- Keeps a thin drive shaft in a robot's wrist from creeping forward through its front ball bearing.
- Shaft: 8 mm, hardened and ground, plain at this place.
- Datum: the rear face of the bearing, 8 x 16 x 5 mm. The part stands behind it and may touch only the inner ring, which is about 10.6 mm across at its shoulder.
- Around it is the 12 mm bore of another shaft, turning at its own speed. The part goes in through that bore, already on its shaft.
- End load up to 50 N; speed up to 5,500 rpm.
- Behind the datum the shaft is free for 280 mm.
- 300 a year.

There is only 2 mm of radial room round the shaft, too little for a set screw or a clamp, and a groove would weaken an 8 mm shaft. A plain sleeve, bonded on with retaining compound, needs neither.

It is turned from C45 with an 8.04 mm bore, which leaves 0.02 mm all round for the compound. The 10.5 mm outside stays within the inner ring's shoulder and runs 0.75 mm clear of the bore around it.

Length is free here, so I make it 10 mm for the bond. The broken edges of the bore leave 9.4 mm of that: π x 8 x 9.4 = 236 mm², and 50 N loads that with only 0.2 MPa. Even at this length, the 0.04 mm of play in the bore would let the sleeve set askew, with its end face out of square by about 0.04 mm. That face is therefore held against a stop square to the shaft until the compound has set, and then meets the bearing evenly. The edges are broken by 0.3 mm. Being round throughout, it needs no balancing.

CAD program (build123d, mm):

```python
"""Shaft collar."""

import math
from typing import NamedTuple
from build123d import *

CUT = Mode.SUBTRACT
KEY_LENGTHS = {8: 8, 11: 16, 15: 10, 19: 25, 22: 25, 40: 25}


class Mitre(NamedTuple):
    """A bevel gear for a 1:1 pair. Distances run from the apex; the sign of the spiral angle is its hand."""
    module: float
    teeth: int
    face: float
    bore: float
    hub: float
    screw: int
    screw_at: float
    back: float
    nose: tuple
    spiral: float = 0

    @property
    def key_at(self):
        return self.nose[1] - KEY_LENGTHS[self.bore] / 2 - LEAD_IN


LEAD_IN = 0.5
EDGE_BREAK = 0.3
PLAY = 0.04
COLLAR_SIZE = (10.5, 10)
SEALS = {"A1": (68, 85, 8), "A4": (114, 121, 6), "Lower shaft": (10, 16, 4),
         "Neck": (15, 24, 5), "Trunnion": (8, 16, 5), "Inner shaft": (8, 12, 3)}  # bore, outside, width
BEARINGS = {"6805": (25, 37, 7), "6802": (15, 24, 5), "6902": (15, 28, 7), "6702": (15, 21, 4), "688": (8, 16, 5), "698": (8, 19, 6),
            "MR128": (8, 12, 3.5), "6001": (12, 28, 8), "6905": (25, 42, 9), "6908": (40, 62, 12)}
SMALL_MITRE = Mitre(1.25, 18, 4.5, 8, 17, 3, 15.5, 18.5, (10.5, 19))
FORK_GAP = 86
NEAR_CHEEK_T = 10


def outline(corners):
    """A face through (x, y) corners; a third number rounds that corner."""
    clockwise = sum(a[0] * b[1] - a[1] * b[0] for a, b in zip(corners, [*corners[1:], corners[0]])) < 0
    face = Face(Wire.make_polygon([corner[:2] for corner in corners][::-1 if clockwise else 1]))
    for x, y, *radius in corners:
        if radius:
            face = face.fillet_2d(radius[0], [face.vertices().sort_by_distance((x, y, 0))[0]])
    return face if face.normal_at().Z > 0 else -face


def turned(profile, at=Plane.XY, mode=Mode.ADD):
    """Revolves (radius, height) corners about the plane's normal."""
    revolve(Plane(at.origin, at.x_dir, -at.y_dir) * outline(profile), Axis(at.origin, at.z_dir), mode=mode)


def bore(diameter, depth, at=Plane.XY, lead_in=(LEAD_IN, 45)):
    """A seat below the plane, with a lead-in of this length and angle."""
    r, (length, angle) = diameter / 2, lead_in
    turned([(0, 0), (r + length * math.tan(math.radians(angle)), 0), (r, -length), (r, -depth), (0, -depth)], at, CUT)


def stepped(steps, inside=False, edge=LEAD_IN):
    """The profile of (diameter, from, to) steps, with a chamfer on each edge that stands out."""
    way, corners = (-1 if inside else 1), []
    for k, (diameter, start, end) in enumerate(steps):
        r = diameter / 2
        proud = [diameter and (not 0 <= n < len(steps) or way * (diameter - steps[n][0]) > 4 * edge) for n in (k - 1, k + 1)]
        corners += [(r - way * edge, start), (r, start + edge)] if proud[0] else [(r, start)]
        corners += [(r, end - edge), (r - way * edge, end)] if proud[1] else [(r, end)]
    return corners


class Turning(NamedTuple):
    """A lathe part as its outer and inner steps: diameter, from, to."""
    outside: list
    inside: list = []

    def profile(self, edge=EDGE_BREAK):
        bore = stepped(self.inside, inside=True, edge=edge) or [(0, self.outside[0][1]), (0, self.outside[-1][2])]
        return stepped(self.outside, edge=edge) + bore[::-1]


def shaft_blank(outside, inside, length):
    return Turning([(outside, 0, length)], [(inside, 0, length)] * bool(inside))


SPACER_L = (FORK_GAP / 2 + NEAR_CHEEK_T - SMALL_MITRE.nose[1] - BEARINGS["698"][2]) / 2
SHAFT_COLLAR, SHAFT_SPACER = (shaft_blank(outside, SMALL_MITRE.bore + PLAY, length) for outside, length in (COLLAR_SIZE, (SEALS["Lower shaft"][0], SPACER_L)))

with BuildPart() as collar:
    turned(SHAFT_COLLAR.profile())

result = collar.part
```
